This wall separates a switchgear cell's truck bay from the 10 kV contacts behind; 300 a year. x runs from the centre line, z from the ground.

It stands between floor (z = 4) and roof (1,697), against posts that begin at x = ±382.5. Guides fill the space beyond ±380 below z = 80.5, rails beyond ±387.5 above 1,637. Cross bars stiffen it.

Live arms, 50 wide with 35 round stems, pass at x = 0 and ±210, z = 280 and 1,240, and need 120 of air. Closed shutters cover z = 130 to 430 and 1,090 to 1,390, lapping by 10. Their M6 shoulder screws (shoulder 8) sit at x = ±371, z = 819 and 1,041.

Three 20 kg transformers hang behind at z = 600, each on four M10, 110 x 220. A 684 x 244 hatch at z = 930 gives access; its six M6 screws sit at x = 0 and ±300, level with the shutters' screws. Tapped strips behind the sheet take both. Running rails, 20 x 12, cross the floor at x = ±322. So does an earth strip, 30 x 10, at x = 70. A stop rod, 8 wide, slides through at x = 324, z = 50 to 80. The earthing switch's link passes the right edge and goes through a slot in the post, 18 wide at x = 402, whose ends are centred on z = 392 and 500.

An earthed steel wall must let six live arms through and still carry the transformers. One flat sheet of 3 mm S235, laser-cut, does both; it is welded to the posts and powder coated with the frame.

- **Windows, 710 x 280:** the outer bar ends at 210 + 25 = 235, so the edge at 355 leaves 120. Above and below the stems there is 140 - 17.5 = 122.5. The shutters lap them by 10.
- **Outline:** the sheet is 796 wide, which laps each post by 15.5 for welding. It narrows to 758 at top and bottom to pass guides and rails. The guides stand 760 apart, so a foot of 760 would have no play and might not go in between them; 758 leaves 1 a side there, and 8.5 at the rails. For the same reason the shoulders lie at z = 81.5 and 1,636 and the top edge at 1,696, each 1 clear of guides, rails and roof.
- **Shutter screws:** their holes are 6.3, not the usual 6.6, so that the 8 mm shoulders have more sheet to bear on.
- **Rail notches, 20.4 wide:** with 0.2 of play a side they set the running rails to gauge.
- **Hatch opening, 640 x 200:** the hatch laps it by 22 all round, which leaves room for its screws.

Smaller cut-outs at the foot and the right edge complete it.

The model, in CadQuery:

```python
"""Partition, drawn flat: y is the height above the ground (the brief's z), and the face toward the truck lies on z = 0."""

import cadquery as cq

BODY_H = 1700
SIDES = (-1, 1)
POLE_PITCH = 210  # 12 kV breaker trucks
PHASES = (-POLE_PITCH, 0, POLE_PITCH)
CLEAR = {3: 3.4, 4: 4.5, 5: 5.5, 6: 6.6, 8: 9, 10: 11, 12: 13.5, 16: 17.5}
FRAME_T = 3
PLATE_T = 4
FLOOR = PLATE_T
CEILING = BODY_H - FRAME_T
POST_W = 60
GUIDE_TOP = 80.5
GUIDE_X = 380
RAIL_X = 322
RAIL_W = 20
RAIL_H = 12
PARTITION_X = 398
PLAY = 1  # to guides, rails and roof, so that the sheet goes in
WINDOW_X, WINDOW_H = 355, 280
HATCH_X, HATCH_Z, HATCH_LAP = 320, (830, 1030), 22
HATCH_BOLT_X, HATCH_BOLT_Z = (-300, 0, 300), (HATCH_Z[0] - HATCH_LAP / 2, HATCH_Z[1] + HATCH_LAP / 2)
HATCH_BOLTS = [(x, z) for x in HATCH_BOLT_X for z in HATCH_BOLT_Z]
CONTACT_Z = (280, 1240)
CT_Z = 600
CT_BOLTS = (110, 220)
EARTH_BAR = (30, 6)
EARTH_STRIP_T = 10
EARTH_STRIP_X = 70
LUG_T = 8
SHUTTER_X = 386
TIE_STRIP_W = 30
SHUTTER_SCREWS = [(s * (SHUTTER_X - TIE_STRIP_W / 2), z) for s in SIDES for z in HATCH_BOLT_Z]
STOP_X = 311
STOP_ROD_Z = (50, 80)
STOP_ROD_X = STOP_X + 1.5 * LUG_T + 1
LINK_SLOT = (402, 18, (392, 500))


def about(size, middle=0):
    return (middle - size / 2, middle + size / 2)


def mid(pair):
    return (pair[0] + pair[1]) / 2


def span(pair):
    return pair[1] - pair[0]


def four(wide, high, centre=(0, 0)):
    return [(u, v) for u in about(wide, centre[0]) for v in about(high, centre[1])]


link_x, link_w, link_z = LINK_SLOT
wide_part = (GUIDE_TOP + PLAY, CEILING - POST_W - PLAY)
full_height = (FLOOR, CEILING - PLAY)
rail_notch = (FLOOR, FLOOR + RAIL_H + 0.5)
earth_notch = (FLOOR, FLOOR + EARTH_STRIP_T + 1)

windows = (
    cq.Workplane("XY")
    .pushPoints([(0, z) for z in CONTACT_Z])
    .rect(2 * WINDOW_X, WINDOW_H)
    .extrude(-FRAME_T)
    .edges("|Z")
    .fillet(20)
)
hatch = (
    cq.Workplane("XY")
    .center(0, mid(HATCH_Z))
    .rect(2 * HATCH_X, span(HATCH_Z))
    .extrude(-FRAME_T)
    .edges("|Z")
    .fillet(20)
)

result = (
    cq.Workplane("XY")
    .pushPoints([(0, mid(wide_part))])
    .rect(2 * PARTITION_X, span(wide_part))
    .extrude(-FRAME_T)
    .pushPoints([(0, mid(full_height))])
    .rect(2 * (GUIDE_X - PLAY), span(full_height))
    .extrude(-FRAME_T)
    .cut(windows)
    .cut(hatch)
    .pushPoints(HATCH_BOLTS)
    .hole(CLEAR[6])
    .pushPoints(SHUTTER_SCREWS)
    .hole(6.3)  # close, for the shoulders to bear on
    .pushPoints([p for x in PHASES for p in four(*CT_BOLTS, (x, CT_Z))])
    .hole(CLEAR[10])
    .pushPoints([(STOP_ROD_X, mid(STOP_ROD_Z))])
    .rect(LUG_T + 1, span(STOP_ROD_Z) + 1)
    .cutBlind(-FRAME_T)
    .pushPoints([(s * RAIL_X, mid(rail_notch)) for s in SIDES])
    .rect(RAIL_W + 0.4, span(rail_notch))
    .cutBlind(-FRAME_T)
    .pushPoints([(EARTH_STRIP_X, mid(earth_notch))])
    .rect(EARTH_BAR[0] + 2, span(earth_notch))
    .cutBlind(-FRAME_T)
    .pushPoints([(link_x, mid(link_z))])
    .slot2D(span(link_z) + link_w + 2, link_w + 2, 90)
    .cutBlind(-FRAME_T)
)
```
